- Covers three status lamps on a drone's speed controller, and lets their light be seen from the field.
- Datum: the middle lamp hole, on the flat top of the controller's painted aluminium case.
- The holes are 7 mm across, in a row at 0 and ±20 mm. In line with them, at ±35 mm, the case has two blind 3.2 mm holes.
- Beside the row, cooling fins 8 mm high begin 11.8 mm away. On the other side the case ends after 11 mm. The top is about 90 mm wide along the row.
- It must keep rain and wash water out of the holes, and not catch on things when the arm is folded.
- No load but knocks; sun and farm chemicals.
- 80,000 a year, as each drone has four.

The cover has to pass light, take knocks, and bear sun and farm chemicals, so it is a UV-stabilised transparent polyamide 12, injection moulded. Polycarbonate is clear and tough too, but would miss the need to bear sun and farm chemicals: sun yellows it when plain, and solvents in sprays and alkaline cleaners craze it.

It is a hollow cap, 15 mm wide and 60 mm long at its foot. That leaves 4.3 mm to the first fin and 3.5 mm to the case's edge. It is 8 mm high, level with the fins, so it doesn't stand out to be caught. The sides slope 8°, which sheds knocks and frees it easily from the mould.

Walls and roof are about 2 mm thick. The open foot is 11 × 56 mm, so all three holes lie inside, and the 2 mm rim round it is the bonding face that keeps water out. The two blind holes limit its length: the ends of a 70 mm cap would cross them, which would leave only 0.4 mm of the rim between them and the inside: too little to rely on against water, even if adhesive filled the holes. The lamp holes need only 47 mm of the opening's length, so the cap can be as short as 60 mm. Its ends stop 3.4 mm short of the blind holes, and the rim bears on its full 2 mm all round. Rounded corners let the adhesive run round in one bead.

CAD program (CadQuery, mm):

```python
"""Lamp lens, of UV-stabilised transparent polyamide 12."""

import cadquery as cq

ESC_FIN = 8


def centred(w, h, r):
    return cq.Sketch().rect(w, h).vertices().fillet(r)


# its ends stop short of the case's blind holes
piece = cq.Workplane("XY").placeSketch(centred(15, 60, 5)).extrude(ESC_FIN, taper=8)
pocket = cq.Workplane("XY").placeSketch(centred(11, 56, 3)).extrude(ESC_FIN - 2, taper=8)

result = piece.cut(pocket)
```
